We need the barrel of an oil cylinder that brakes a saw's falling head. Heights count from the axis of the lower pivot.

- Foot: a 50 mm spigot from 20 to 30, with a 58 mm shoulder at 20; it is welded on.
- Piston: 50 mm, with an O-ring that travels from 55 to 152.
- Gland: screws in from the top, M54 x 1.5 from 246 to 258. It seats on a cone that is 52.4 mm wide at 243.5 and 50 mm at 240.5. Its O-ring sits at about 238. Below 232 the gland is only 47 mm wide.
- Two hose bosses, 18 mm in diameter and 12 long, welded on one side at 45 and 228. Their outer faces stand 39.5 mm from the cylinder's axis.
- Two flat cable lugs are welded to the outside.

Oil pressure reaches 25 bar at worst. The seals are nitrile. 400 a year.

Foot, bosses and lugs are all welded on, so the tube is S235, cut from drawn tube and honed to 50 mm for the piston's seal. Welding pulls the bore out of round, so the bosses and lugs go on before the honing. The foot is welded on last, as its seam at 20 lies 35 mm below the seal's travel. The outside matches the foot's 58 mm, which leaves a 4 mm wall.

The bosses need a flat seat. Two flats are milled 27.5 mm from the axis, which puts the bosses' faces at 39.5. The wall there is 2.5 mm, and 25 bar stresses it to 2.5 x 25 / 2.5 = 25 N/mm². A 5 mm hole opens each port. Neither port lies in the travel of the piston's seal, so no hole edge wears the rubber in service. But the piston goes in from the top, and its O-ring has to pass the upper port, where a sharp edge in the bore could cut it. The ring's 2.5 mm cord is squeezed to 2 mm, so it can bulge 0.5 mm into the hole. That edge is therefore rounded to 0.5 mm after honing, before the piston is fitted.

At the top the M54 thread leaves 2 mm of wall, but it lies above the gland's seal and sees no pressure. The cone below the thread does two jobs: it leads both O-rings into the bore and stops the gland. The tube runs from 20 to 260, so the gland ends 2 mm inside its mouth.

CAD program (CadQuery, mm):

```python
"""Cylinder tube."""

import cadquery as cq

BORE = 50
BARREL_D = 58
BARREL_TOP = 260
PORT_Z = (45, 228)
PORT_FLAT = 27.5
PORT_WAY = 5
PORT_ROUND = 0.5  # of the upper port's edge in the bore, which the piston's O-ring passes when it is fitted
GLAND_THREAD = 54
GLAND_THREAD_Z = 246
GLAND_SEAT = GLAND_THREAD_Z - 2.5  # top of the cone that leads the seals in and seats the gland

tube = (
    cq.Workplane("XZ")
    .polyline([
        (BORE / 2, 20),
        (BARREL_D / 2, 20),
        (BARREL_D / 2, BARREL_TOP),
        (GLAND_THREAD / 2, BARREL_TOP),
        (GLAND_THREAD / 2, GLAND_SEAT),
        (BORE / 2 + 1.2, GLAND_SEAT),
        (BORE / 2, GLAND_SEAT - 3),
    ])
    .close()
    .revolve(360, (0, 0, 0), (0, 1, 0))
)

ports = cq.Workplane("XZ", origin=(0, PORT_FLAT, 0)).pushPoints([(0, z) for z in PORT_Z])
tube = tube.cut(ports.rect(30, 22).extrude(PORT_FLAT - BARREL_D))
tube = tube.cut(ports.circle(PORT_WAY / 2).extrude(6))
tube = tube.edges(cq.NearestToPointSelector((0, BORE / 2, PORT_Z[1]))).fillet(PORT_ROUND)  # after honing

result = tube
```
